Inside a robot joint, this part holds the motor shaft's rear bearing and everything behind it. z = 0 is its seat on the housing, positive toward the cap.

- Housing: 85 mm bore below the seat, M3 threads on a 94 mm circle at 30, 150, 210 and 330°; wall at 142 mm diameter.
- Bearing 30 x 42 x 7 from z = -0.5 to 6.5, thrust about 250 N both ways. The rotor ends at z = -6, the windings at -2.5 outside 65 mm.
- Clutch parts turn above z = 8.4, and within 37 mm diameter between there and the bearing.
- Brake at 120°, radius 33: M4 screws at radius 35, 12 mm either side; a 4.8 mm spring stands at z = 1 under an 8 mm pin.
- Six M3 board posts on a 130 mm circle from 30°; two heat sink screws at x = -48, y = ±6, bringing 5 W.
- Motor leads pass at 240°.

2,000 a year.

The bearing must be square and central to the motor, so its seat and the 85 mm pilot are turned together. 6061 is light and spreads the heat sink's 5 W into the housing.

Thrust comes both ways. A lip above the bearing takes one direction; a snap ring in a 1.3 mm groove below takes the other, so the bearing needs no cover plate. The seat is longer than the plate is thick, so a 48 mm hub reaches from z = -3.4, inside the windings, to z = 8, just under the clutch.

The rest is a 5 mm disc, 140 mm across, which clears the housing wall by 1 mm. Posts, heat sink and brake all screw into through threads. A 9 mm pocket, 4 mm deep, seats the brake's spring and lets the pin sink into the plate. A rounded notch, 13 mm wide and 11 deep, passes the motor's leads.

The part in FreeCAD (millimetres):

```python
"""Shoulder rear plate."""

import FreeCAD as App
import Part
from FreeCAD import Vector

CLEAR = {3: 3.4, 4: 4.5, 5: 5.5, 6: 6.6, 8: 9}  # ISO 273 medium
PLAY = 0.04
BEARING_WIDTH = 7
BOSS_D = 9
BOSS_ANGLES = (30, 150, 210, 330)  # rear plate screws, from the side port
PLATE_NOSE, PLATE_PILOT, BEARING_Z, PLATE_TOP, PLATE_HUB = -3.4, -1.5, -0.5, 5, 8
SNAP_GROOVE = 1.3
SNAP_DEPTH = 0.6
PIN_D = 8
SPRING_SEAT = 1
BRAKE_SCREWS = (2, 12)
SINK_SCREWS = (-48, 6)
WIRE_NOTCH = 13
NOTCH_DEPTH = 11

# Shoulder
seam_d = 151
bearing = 42
pin_radius = 33
motor_d = 85
wall = 4.5
posts = 6  # cap screws
post_radius = 65
brake_angle = 120

plate_r = seam_d / 2 - wall - 1
boss_radius = motor_d / 2 + BOSS_D / 2
lead_angle = 360 - brake_angle

AXIS = Vector(0, 0, 1)


def outline(*corners):
    """The points of a turned half section, from corners (diameter, z) and (diameter, z, chamfer)."""
    points, spots = [], [Vector(c[0] / 2, 0, c[1]) for c in corners]
    for k, (corner, spot) in enumerate(zip(corners, spots)):
        if len(corner) == 2:
            points.append(spot)
            continue
        for other in (spots[k - 1], spots[(k + 1) % len(spots)]):
            points.append(spot + (other - spot).normalize() * corner[2])
    return points


def turned(points):
    face = Part.Face(Part.makePolygon(points + points[:1]))
    return face.revolve(Vector(0, 0, 0), AXIS, 360)


def turn(point, angle):
    return App.Rotation(AXIS, angle).multVec(point)


def polar(radius, angles):
    return [turn(Vector(radius, 0, 0), a) for a in angles]


def even(count, start=0.5):
    return [360 * (k + start) / count for k in range(count)]


def pair(x, y):
    return [Vector(x, side * y, 0) for side in (-1, 1)]


def drills(places, d, bottom=PLATE_PILOT - 1):
    """The room that a set of holes takes, from the bottom up through the plate's top."""
    return [Part.makeCylinder(d / 2, PLATE_TOP + 0.2 - bottom, place + Vector(0, 0, bottom)) for place in places]


def lead_notch():
    """The way at the rim for the motor's leads."""
    half = WIRE_NOTCH / 2
    inner, outer = plate_r - NOTCH_DEPTH, plate_r + NOTCH_DEPTH
    a, b = Vector(outer, half, -1), Vector(inner + half, half, -1)
    c, d = Vector(inner + half, -half, -1), Vector(outer, -half, -1)
    wire = Part.Wire([
        Part.LineSegment(a, b).toShape(),
        Part.Arc(b, Vector(inner, 0, -1), c).toShape(),
        Part.LineSegment(c, d).toShape(),
        Part.LineSegment(d, a).toShape(),
    ])
    notch = Part.Face(wire).extrude(Vector(0, 0, PLATE_TOP + 2))
    notch.rotate(Vector(0, 0, 0), AXIS, lead_angle)
    return notch


def rear_plate_outline():
    """The rear bearing stands between a lip and a snap ring, and takes the wave generator's thrust both ways."""
    lip, seat = BEARING_Z + BEARING_WIDTH, bearing + PLAY / 2
    root, edge = bearing + 2 * SNAP_DEPTH, BEARING_Z - SNAP_GROOVE
    return outline(
        (seat, PLATE_NOSE, 0.3), (bearing + 6, PLATE_NOSE, 0.3), (bearing + 6, PLATE_PILOT),
        (motor_d - PLAY, PLATE_PILOT, 0.3), (motor_d - PLAY, 0), (2 * plate_r, 0, 0.3),
        (2 * plate_r, PLATE_TOP, 0.3), (bearing + 6, PLATE_TOP), (bearing + 6, PLATE_HUB, 0.5),
        (bearing - 4, PLATE_HUB), (bearing - 4, lip), (seat, lip),
        (seat, BEARING_Z), (root, BEARING_Z), (root, edge), (seat, edge))


def rear_plate_holes():
    x, y = BRAKE_SCREWS
    brake_screws = [turn(p, brake_angle) for p in pair(pin_radius + x, y)]
    return (
        # plate screws
        drills(polar(boss_radius, BOSS_ANGLES), CLEAR[3])
        # standoffs and heat sink
        + drills(polar(post_radius, even(posts)) + pair(*SINK_SCREWS), 3)
        # brake block
        + drills(brake_screws, 4)
        # seat of the pin's spring
        + drills(polar(pin_radius, [brake_angle]), PIN_D + 1, SPRING_SEAT))


plate = turned(rear_plate_outline())
plate = plate.cut([lead_notch()] + rear_plate_holes())

result = plate.removeSplitter()
Part.show(result)
```
